The floating cleaning head of a robot vacuum is built on this part, 30,000 a year. Positions are from the main brush's axis and the robot's middle. The brush is 35 mm in diameter; its piles run from 73 mm right to 68 mm left. Its right end turns in a 12 mm square bush, 88.5 to 95 mm out, its left end in a bronze bush, 15 mm outside and 3 mm long. The drive lies beyond 81 mm left: a 3 mm idler pin 11.7 mm behind and 10.5 mm above, and the shaft of a motor with a 10 mm boss and screws 16 mm apart, 30.9 mm behind and 27.8 mm above, whose can lies inward of there. The head hinges 45.5 mm behind and 9 mm above, in 6.25 mm saddles in walls 109.8 mm out; a cover carries the left pivot. Dusty air leaves rearward into a soft sleeve. A guard closes the underside. A 10.5 mm roller on a 2 mm pin, 26 mm long, runs 91 mm left, 17 mm ahead and 11 mm below. Two ledges of the robot's body, 68 mm right and 20 mm left and level with the hinge, stop the head when it has sunk by 8 degrees. The brush takes up to 0.14 N m.

Gears and belt only run well if their centres hold, so brush bush, idler pin and motor all sit in one plate, 2 mm thick, moulded with the rest. The bronze bush presses into a boss with 0.08 mm of interference, and the pin into another.

The brush chamber is a trough of 19 mm radius, 1.5 mm clear of the piles: near enough for the air to carry dirt along, far enough not to wear them. A spout 48 × 12 mm leads out of its back for the sleeve. At the right end a narrow pocket takes the square bush, and a 6 mm trunnion with an 8 mm shoulder forms the pivot; it is cored, so that it does not sink.

PC-ABS with walls of 1.8 mm keeps the head light and takes knocks. The mould opens downward, with one slide each for the drive plate, the spout and the trunnion.

The part in CadQuery (millimetres):

```python
"""Head housing, with the robot lying on its top: z = 0 is the robot's top face, +z points out of its underside, +y is forward, +x its own left from its middle. The brush's axis lies at y = -37.5, z = 69."""

import math
import cadquery as cq

THIN = 1.8  # the smaller mouldings
DRAFT, TAPER, SHUT_OFF = 0.6, 1, 3  # on deep walls; on bosses and small pieces; on edges where the halves of a mould shut on each other
COVE_S = 0.9
ROOT = 0.8
BOSS_S = 4.4
PILOT_S = 1.7
PIN = 2
PIN_NECK = 1.8
R = 175
SOLE = 77  # underside; in use the floor lies 10 beyond it
MOTOR_385 = dict(d=27.7, long=37.8, boss=10, shaft=2.3, out=16.5, screws=16, thread=2.5, tail=0, flat=(2, 4.9))
HINGE_Y = -83
HINGE_Z = 60
HINGE_D = 6
SHOULDER_D, SHOULDER_X = 8, 109.5  # on the trunnions, 0.35 from the walls with the saddles
HEAD_W, HEAD_Z, HEAD_SOLE, HEAD_BACK, FLANGE_Y = 107, 75, 83, -87.3, -79.3
SOLE_LINE = [(-12.5, HEAD_Z), (-12.7, 80), (-16, HEAD_SOLE, 2), (-58.5, HEAD_SOLE, 6), (-77.8, 78.3, 1.5), (-79, HEAD_Z)]
BRUSH_Y = -37.5
BRUSH_Z = 69
CHAMBER_R = 19
CHAMBER_X = (-88, 73)
GUARD_X, LUG_X, LUG_Y = 83.3, 75, -29.6
HEAD_ROLLER = (91, -20.5, 80)
HEAD_ROLLER_D = 10.5
HEAD_ROLLER_BAY = 19
HEAD_PIN = 26
LATCHES = (-53.6, 37.4)
HOOKS = (-50, 45)
HOOK_W = 10
BUSH_W = 12
PLATE_X, DRIVE_END = (81, 83), 104.6
BRUSH_STAGE = (0.7, 13, 32)
BELT_C = 25.87
DRIVE_ANGLE = 42
BRUSH_MESH = BRUSH_STAGE[0] * (BRUSH_STAGE[1] + BRUSH_STAGE[2]) / 2
IDLER, BRUSH_MOTOR = [(BRUSH_Y - s * math.cos(math.radians(DRIVE_ANGLE)), BRUSH_Z - s * math.sin(math.radians(DRIVE_ANGLE))) for s in (BRUSH_MESH, BRUSH_MESH + BELT_C)]
GEAR_X = (86.3, 90.9)
DRIVE_PIN = 3
GEAR_BUSH, GEAR_BUSH_X, SEAL = (15, 12, 3), 83, (14.2, 11.1, 1)  # the brush gear's sintered bush, and the felt ring that keeps hair out of it
DRIVE_SCREWS, DRIVE_SEAT = [(-73.5, 67), (-29, 50.5)], 92
SPOUT_W, SPOUT_Z, SPOUT_Y = 24, (51, 63), -85
HEAD_STOPS, STOP_NOSE = (-68, 20), (-12.6, 50.1)
COLLAR = 7
WINDOW_W = SPOUT_W + COLLAR
SIDES = (1, -1)
AXIAL = cq.Location(cq.Plane.named("YZ"))  # z along the product's x
LENGTHWISE = cq.Location(cq.Plane.named("XZ"))


def polar(r, angle, about=(0, 0)):
    return about[0] + r * math.cos(math.radians(angle)), about[1] + r * math.sin(math.radians(angle))


def turns(corners):
    """Each corner with its radius, the directions into and out of it, and the angle between them."""
    spots = [cq.Vector(c[0], c[1], 0) for c in corners]
    for k, spot in enumerate(spots):
        into, out = (spot - spots[k - 1]).normalized(), (spots[(k + 1) % len(spots)] - spot).normalized()
        yield spot, corners[k][2] if len(corners[k]) > 2 else 0, into, out, math.atan2(into.cross(out).z, into.dot(out))


def grown(corners, by):
    """The outline moved outward."""
    hand, moved = math.copysign(1, sum(t[4] for t in turns(corners))), []
    for spot, r, into, out, turn in turns(corners):
        spot = spot + cq.Vector(into.y + out.y, -into.x - out.x, 0) * (hand * by / (1 + math.cos(turn)))
        moved.append((spot.x, spot.y, r and max(r + by * math.copysign(1, turn * hand), 0.2)))
    return moved


def outline(corners, z=0.0):
    """A closed line through corners (x, y) or (x, y, radius)."""
    bends, edges = [], []
    for spot, r, into, out, turn in turns(corners):
        spot, reach = spot + cq.Vector(0, 0, z), r * math.tan(abs(turn) / 2)
        middle = spot + (out - into).normalized() * (r * (1 / math.cos(turn / 2) - 1)) if r else None
        bends.append((spot - into * reach, middle, spot + out * reach))
    for k, (start, middle, end) in enumerate(bends):
        following = bends[(k + 1) % len(bends)][0]
        if middle is not None:
            edges.append(cq.Edge.makeThreePointArc(start, middle, end))
        if (following - end).Length > 1e-5:
            edges.append(cq.Edge.makeLine(end, following))
    return cq.Wire.assembleEdges(edges)


def rect(x0, x1, y0, y1, r=0):
    return [(x0, y0, r), (x1, y0, r), (x1, y1, r), (x0, y1, r)]


def oblong(at, wide, long, r=0):
    return rect(at[0] - wide / 2, at[0] + wide / 2, at[1] - long / 2, at[1] + long / 2, r)


def band(circles):
    """The outline of a band laid anticlockwise round circles (x, y, r)."""
    leaves = [math.atan2(b[1] - a[1], b[0] - a[0]) - math.acos((a[2] - b[2]) / math.dist(a[:2], b[:2])) for a, b in zip(circles, circles[1:] + circles[:1])]
    corners = []
    for k, (x, y, r) in enumerate(circles):
        arc = (leaves[k] - leaves[k - 1]) % math.tau
        corners += [(*polar(r / math.cos(arc / 4), math.degrees(leaves[k - 1] + arc * f), (x, y)), r) for f in (0.25, 0.75)]
    return corners


def placed(feature, location):
    return cq.Workplane(obj=feature.val().moved(location))


def prism(corners, z0, z1, draft=0.0, grow=0.0):
    """An extrusion from z0 to z1 that narrows by its draft."""
    first = outline(grown(corners, grow), z0)
    if not draft:
        return cq.Workplane(obj=cq.Solid.extrudeLinear(first, [], cq.Vector(0, 0, z1 - z0)))
    last = outline(grown(corners, grow - abs(z1 - z0) * math.tan(math.radians(draft))), z1)
    return cq.Workplane(obj=cq.Solid.makeLoft([first, last], True))


def block(x0, x1, y0, y1, z0, z1, draft=0.0, r=0):
    return prism(rect(x0, x1, y0, y1, r), z0, z1, draft)


def across(corners, x0, x1, draft=0.0, grow=0.0):
    """An extrusion along x of corners (y, z)."""
    return placed(prism(corners, x0, x1, draft, grow), AXIAL)


def along(corners, y0, y1, draft=0.0, grow=0.0):
    """An extrusion along y of corners (x, z)."""
    return placed(prism(corners, -y0, -y1, draft, grow), LENGTHWISE)


def post(at, d, z0, z1, draft=0.0):
    """A round boss or hole of diameter d at z0, which narrows by its draft."""
    foot, up, long = cq.Vector(at[0], at[1], z0), cq.Vector(0, 0, math.copysign(1, z1 - z0)), abs(z1 - z0)
    if draft:
        return cq.Workplane(obj=cq.Solid.makeCone(d / 2, d / 2 - long * math.tan(math.radians(draft)), long, foot, up))
    return cq.Workplane(obj=cq.Solid.makeCylinder(d / 2, long, foot, up))


def rod(at, d, x0, x1, draft=0.0):
    """The same along x, at (y, z)."""
    return placed(post(at, d, x0, x1, draft), AXIAL)


def pilot(at, z0, z1, d):
    """A cored hole for a screw, a pin or a bush, with its lead-in at z0."""
    profile = [(0, z0), (d / 2 + 0.3, z0), (d / 2, z0 + math.copysign(0.4, z1 - z0)), (d / 2, z1), (0, z1)]
    return cq.Workplane("XZ").polyline(profile).close().revolve(360, (0, 0, 0), (0, 1, 0)).translate((at[0], at[1], 0))


def pin_seat(at, long):
    """A groove along x that a pin snaps into from +z."""
    x, y, z = at
    neck = [(y - PIN_NECK / 2, z), (y + PIN_NECK / 2, z), (y + PIN_NECK / 2, z + 0.8), (y + 1.3, z + 1.4), (y + 1.4, z + 6), (y - 1.4, z + 6), (y - 1.3, z + 1.4), (y - PIN_NECK / 2, z + 0.8)]
    return rod((y, z), PIN, x - long / 2 - 0.1, x + long / 2 + 0.1).union(across(neck, x - long / 2 - 0.1, x + long / 2 + 0.1))


def gathered(features):
    return cq.Workplane().newObject([s for f in features for s in f.solids().vals()])


def join(body, *features):
    return body.union(gathered(features))


def cut(body, *features):
    return body.cut(gathered(features))


def sharp_corners(body, *places):
    """The sharp inside corners of a body that lie in or on these solids, ready to be blended."""
    solids, places = body.solids().vals(), gathered(places).vals()
    borders, found = {}, []
    for face in body.faces().vals():
        for edge in face.Edges():
            borders.setdefault(edge.hashCode(), (edge, []))[1].append(face)
    for edge, faces in borders.values():
        if len(faces) != 2:
            continue
        at = edge.positionAt(0.5)
        a, b = [face.normalAt(at) for face in faces]
        if a.cross(b).Length <= 0.6:
            continue
        spot = cq.Vertex.makeVertex(*at.toTuple())
        if not any(place.distance(spot) < 0.01 for place in places):
            continue
        # just in front of one face and behind the other there is material only at an inside corner
        probe = at + (a - b) * 0.01
        if any(solid.isInside(probe) for solid in solids):
            found.append(edge)
    return found


def blended(body, *places):
    return body.newObject(sharp_corners(body, *places)).fillet(ROOT)


def coved(hollow, radius):
    """A hollow whose floor is blended into its walls."""
    return hollow.faces("<Z").edges().fillet(radius)


BRUSH, HEAD_FRONT = (BRUSH_Y, BRUSH_Z), BRUSH_Y + CHAMBER_R + THIN
HEAD_RIBS = (-84, -36, 62)  # tie the chamber to the rear flange
MOTOR_SCREWS = [polar(s * MOTOR_385["screws"] / 2, DRIVE_ANGLE + 90, BRUSH_MOTOR) for s in SIDES]
DRIVE = band([(*BRUSH, 14.4), (*DRIVE_SCREWS[0], 5.5), (HINGE_Y, HINGE_Z, 4.2), (*BRUSH_MOTOR, 14), (*DRIVE_SCREWS[1], 5.5)])


def sole(inset, x0, x1, draft=0.0):
    """What lies under the head's sole between x0 and x1, moved inward by inset."""
    low = HEAD_Z - 2 * inset
    return across([(SOLE_LINE[0][0], low), *SOLE_LINE[1:-1], (SOLE_LINE[-1][0], low)], x0, x1, draft, -inset)


def trough(half, x0, x1, grow=0.0):
    """A channel round the brush's axis, open toward +z."""
    profile = [(BRUSH_Y - half - 0.3, HEAD_Z + 8), (BRUSH_Y - half, BRUSH_Z - half, half - 0.2), (BRUSH_Y + half, BRUSH_Z - half, half - 0.2), (BRUSH_Y + half + 0.3, HEAD_Z + 8)]
    return across(profile, x0 - 3, x1 + 3, 0, grow).intersect(block(x0 - grow, x1 + grow, -R, R, HEAD_Z + 1, 30, DRAFT))


def bush_way(x0, x1, grow=0.0):
    return prism(rect(x0, x1, BRUSH_Y - BUSH_W / 2 - 0.1, BRUSH_Y + BUSH_W / 2 + 0.1), BRUSH_Z - BUSH_W / 2 - grow, HEAD_Z + 1, -DRAFT, grow)


def spout(grow, y0, y1, draft):
    return along(rect(-SPOUT_W, SPOUT_W, *SPOUT_Z, 3), y0, y1, draft, grow)


def roller_bay(side):
    x, y, z = HEAD_ROLLER
    bay = prism(oblong((side * x, y), HEAD_ROLLER_BAY - 0.5, HEAD_ROLLER_D + 1.2), HEAD_Z - 1.5, HEAD_SOLE + 1, -SHUT_OFF)
    return bay.union(pin_seat((side * x, y, z), HEAD_PIN))


def roller_pad(side, x0, x1):
    return across(rect(HEAD_ROLLER[1] - 2.8, HEAD_ROLLER[1] + 2.8, HEAD_ROLLER[2] - 2.5, HEAD_SOLE - 1), side * x0, side * x1, DRAFT)


def trunnion(side):
    """The head's pivot and the shoulder that keeps it in its saddle."""
    return [rod((HINGE_Y, HINGE_Z), d, side * (HEAD_W - 1), side * end, DRAFT) for d, end in ((HINGE_D, HEAD_W + 5.5), (SHOULDER_D, SHOULDER_X))]


def trunnion_core(side):
    return rod((HINGE_Y, HINGE_Z), HINGE_D - 3.4, side * (HEAD_W + 6), side * (HEAD_W - 0.4), DRAFT)


def stop_rib(x):
    """The bounds of a nose that ends the head's float, and of the rib under it."""
    return block(x - 2.3, x + 2.3, -40, 0, HEAD_Z, 45, SHUT_OFF)


def hook_notches():
    return [block(x - HOOK_W / 2 - 0.3, x + HOOK_W / 2 + 0.3, HEAD_FRONT - 3, HEAD_FRONT + 0.3, HEAD_Z - 5, HEAD_Z + 1, -DRAFT) for x in HOOKS]


x0, x1 = CHAMBER_X
p0, p1 = PLATE_X
front = HEAD_FRONT
under_rim = block(-R, R, -R, R, 0, HEAD_Z)

head = join(trough(CHAMBER_R, x0, x1, THIN), bush_way(-HEAD_W + THIN + 0.2, x0, THIN), bush_way(x1, p0 - 1, THIN), spout(THIN + 0.3, BRUSH_Y, SPOUT_Y, DRAFT))
head = join(head, block(-HEAD_W, -HEAD_W + 2.2, HEAD_BACK, LUG_Y, HEAD_Z, HINGE_Z - 4.6, DRAFT), *trunnion(-1))
flange = across([(HEAD_BACK, HEAD_Z), (HEAD_BACK, HEAD_Z - 1.85), (FLANGE_Y, HEAD_Z - 2), (FLANGE_Y, HEAD_Z)], -HEAD_W, DRIVE_END)
head = join(head, flange.cut(across(rect(-R, 0, 0, HEAD_Z - 1.85), p1, R, -DRAFT)))
head = join(head, *[block(a, b, HEAD_BACK, HEAD_BACK + THIN, HEAD_Z - 1, HEAD_Z - 4, TAPER) for a, b in ((-HEAD_W + 1, -WINDOW_W), (WINDOW_W, p1))])
head = join(head, *[block(x - 0.9, x + 0.9, FLANGE_Y - 1, BRUSH_Y - 10, HEAD_Z, HEAD_Z - 8, DRAFT) for x in HEAD_RIBS])
head = join(head, *[block(x - HOOK_W / 2 - 3, x + HOOK_W / 2 + 3, front - 1, front + 2.8, HEAD_Z - 2, HEAD_Z) for x in HOOKS])  # the guard's hooks catch here
nose = [(-30, STOP_NOSE[1] - 3), (STOP_NOSE[0], STOP_NOSE[1] - 3), STOP_NOSE, (front + 0.6, STOP_NOSE[1]), (front + 0.3, HEAD_Z), (-30, HEAD_Z)]
head = join(head, *[across(nose, x - 3, x + 3).intersect(stop_rib(x)) for x in HEAD_STOPS])
head = head.intersect(under_rim)
idle_wall = bush_way(-HEAD_W + 1, x0, THIN + 0.5).intersect(block(-R, R, -R, BRUSH_Y + 1, 0, HEAD_Z))
ribs = [block(x - 2, x + 2, BRUSH_Y - CHAMBER_R - 4, BRUSH_Y, HEAD_Z - 9, HEAD_Z - 0.1) for x in HEAD_RIBS]
head = blended(head, bush_way(x0 - 3, x1 + 3, THIN + 0.5), spout(THIN + 1, BRUSH_Y, SPOUT_Y, 0), idle_wall, *ribs)

# the drive's end: its sole with the roller's lug, and the plate that carries the motor
lug = block(LUG_X + 0.2, GUARD_X + 1, LUG_Y + 0.2, 0, HEAD_Z, HEAD_SOLE + 1, DRAFT, 3).union(block(GUARD_X + 0.2, DRIVE_END, -R, 0, HEAD_Z - 1, HEAD_SOLE + 1))
shell = sole(0, LUG_X, DRIVE_END).cut(sole(THIN + 0.2, LUG_X + 2, DRIVE_END + 1, -DRAFT))
head = join(head, shell.intersect(lug), roller_pad(1, LUG_X + 1, DRIVE_END))
plate = (
    across(DRIVE, p0 - 1, p1)
    .intersect(under_rim.union(sole(1, 0, R)))
    .union(across(rect(HEAD_BACK, -23, HEAD_Z - 6, HEAD_Z), p0 - 1, p1))
    .union(sole(THIN + 0.15, p0 - 1, p1).intersect(block(0, R, -R, LUG_Y + 4, HEAD_Z, SOLE + 9)))
)
head = join(head, plate.intersect(block(p0 - 0.2, R, -R, R, HEAD_Z, 0, DRAFT)))
head = blended(head, bush_way(p0 - 1, p0, THIN + 0.5).intersect(block(0, R, -R, R, 0, HEAD_Z - 1)))
head = join(head, plate.intersect(block(p0 - 0.2, R, -R, R, HEAD_Z, SOLE + 9, TAPER)), *[rod(at, 5, p0, p1) for at in MOTOR_SCREWS])
head = cut(head, sole(-0.2, p0 - 1, GUARD_X + 0.2).cut(sole(THIN + 0.15, p0 - 2, p1)).cut(block(0, R, LUG_Y + 0.2, 0, 0, 90)).cut(under_rim))
head = join(head, sole(1, LUG_X, p0 + 1).intersect(block(p0 - 1.3, R, LUG_Y + 0.6, 0, HEAD_Z, HEAD_SOLE, -TAPER)))  # the end wall of the roller's bay
bosses = [
    rod(BRUSH, GEAR_BUSH[0] + 3.6, p1, GEAR_X[0] - 0.3, TAPER),
    rod(IDLER, DRIVE_PIN + 3.6, p1, GEAR_X[0] - 0.5, TAPER),
    *[rod(at, BOSS_S + 0.4, p1, DRIVE_SEAT, TAPER) for at in DRIVE_SCREWS],
]
head = join(head, *bosses)
head = blended(head, *bosses)

chamber = trough(CHAMBER_R, x0, x1)
head = cut(head, chamber.edges().filter(lambda e: abs(e.tangentAt(0.5).x) < 0.5 and e.Center().z < HEAD_Z).fillet(COVE_S))
head = cut(
    head,
    coved(bush_way(-HEAD_W + 2.2, x0 + 2), COVE_S),
    bush_way(x1 - 2, p0 - 0.4),
    spout(0, BRUSH_Y - 1, SPOUT_Y - 1, -DRAFT).intersect(block(-R, R, -R, BRUSH_Y - 5, 0, 90)),
    roller_bay(1),
)
head = cut(head, prism(oblong((-HEAD_ROLLER[0], HEAD_ROLLER[1]), HEAD_ROLLER_BAY, 8), HEAD_Z - 0.8, HEAD_Z + 1))
head = cut(head, *hook_notches())
head = cut(head, *[block(x - 12.5, x + 12.5, FLANGE_Y - 5.5, FLANGE_Y + 1, HEAD_Z - 0.6, HEAD_Z + 1, 0, 1) for x in LATCHES])  # finger room
head = cut(
    head,
    placed(pilot(BRUSH, GEAR_X[0] - 0.3, GEAR_BUSH_X, GEAR_BUSH[0] - 0.08), AXIAL),
    rod(BRUSH, SEAL[0], GEAR_BUSH_X - SEAL[2], GEAR_BUSH_X + 1),
    trunnion_core(-1),
)
head = cut(
    head,
    rod(BRUSH, GEAR_BUSH[1] + 0.15, p0 - 0.5, 90, -TAPER),
    rod(IDLER, DRIVE_PIN - 0.03, p0 + 1, 90),
    rod(BRUSH_MOTOR, MOTOR_385["boss"] + 0.1, p0 - 1, 90),
)
head = cut(head, *[rod(at, 2.8, p0 - 1, 90) for at in MOTOR_SCREWS], *[rod(at, PILOT_S, p1, DRIVE_SEAT + 1) for at in DRIVE_SCREWS])

result = head
```
